- Needed: 120 a year, two for each workbench.
- Purpose: a cross board in an open storage trough. It separates the contents and keeps the two long walls from bowing in or out.
- Heights are from the trough's floor.
- Walls: 25 thick, inner faces 405 apart, with grain along the trough. The front wall is 240 high.
- Housings: one in each wall, facing each other, 25.6 wide and 8 deep. They start at the floor and stop at 217.5, with 5.5 corner radii at the top.
- A separate cap goes on top later, between the walls, and finishes level with the front wall.
- Load: tools of up to 400 N in all may lean on one side.
- The trough stands in heated rooms or unheated workshops, so its walls swell and shrink in height.

To hold the walls apart, the board must reach the bottom of both housings: 405 + 2 x 8 = 421 mm. At 25 mm thick it slides in with 0.6 mm of play. It stops at 212 mm, where the housings' corners begin to round, so its own corners stay square and need no fitting. That leaves 28 mm for the cap.

Pine is enough. If the whole 400 N leans on it, the bending stress is 400 x 405/8 / (212 x 25²/6) = 0.9 MPa. The grain runs from wall to wall, which gives that strength and keeps the length steady. The height then swells along with the walls.

It is a plain sawn board with its long edges eased 1.5 mm. Nails through the walls and screws through the floor are drilled for at assembly. The housings take the side load. The nails enter end grain and hold weakly, so the board resists bowing in far better than bowing out.

The model, in CadQuery:

```python
"""Divider."""

import cadquery as cq

DEPTH = 720
HEIGHT = 820
PLANK_T = 45
UNDER = HEIGHT - PLANK_T
LAP = 10
BEAM = (85 + LAP, DEPTH, 160)
FRONT_LEG = (90, 100, UNDER)
LEG_X, REAR_LEG_Y = (BEAM[0] - LAP, 1810), 535
RAIL = (55 + LAP, DEPTH, 90)  # the right rail is like the left
BOARD_EASE = 1.5
BEAM_AT = [(x, 0, UNDER - BEAM[2]) for x in (0, LEG_X[1] + FRONT_LEG[0] - LAP)]
RAIL_AT = [(BEAM[0] - RAIL[0], 0, 0), (BEAM_AT[1][0], 0, 0)]
OUTER_X = BEAM_AT[1][0] + BEAM[0]
MIDDLE = OUTER_X / 2
BOARD_T = 25
ROOM = 1
BEARER = (27, 390, BOARD_T)  # carries the trough's end
TROUGH_X = RAIL_AT[0][0] + BEARER[0] + ROOM
TROUGH_Y = FRONT_LEG[1] - LAP
TROUGH_L, TROUGH_W = 2 * (MIDDLE - TROUGH_X), REAR_LEG_Y + LAP - TROUGH_Y
FRONT_WALL = (TROUGH_L, BOARD_T, 240)
HOUSING_DEPTH = 8
CAP = (BOARD_T, TROUGH_W - 2 * BOARD_T - ROOM, 28)
DIVIDER = (BOARD_T, TROUGH_W - 2 * (BOARD_T - HOUSING_DEPTH), FRONT_WALL[2] - CAP[2])


def grain(size):
    return ("|X", "|Y", "|Z")[size.index(max(size))]


def timber(size, ease):
    """A planed length with one corner at the origin and its long edges eased."""
    return cq.Workplane("XY").box(*size, centered=False).edges(grain(size)).fillet(ease)


result = timber(DIVIDER, BOARD_EASE)
```
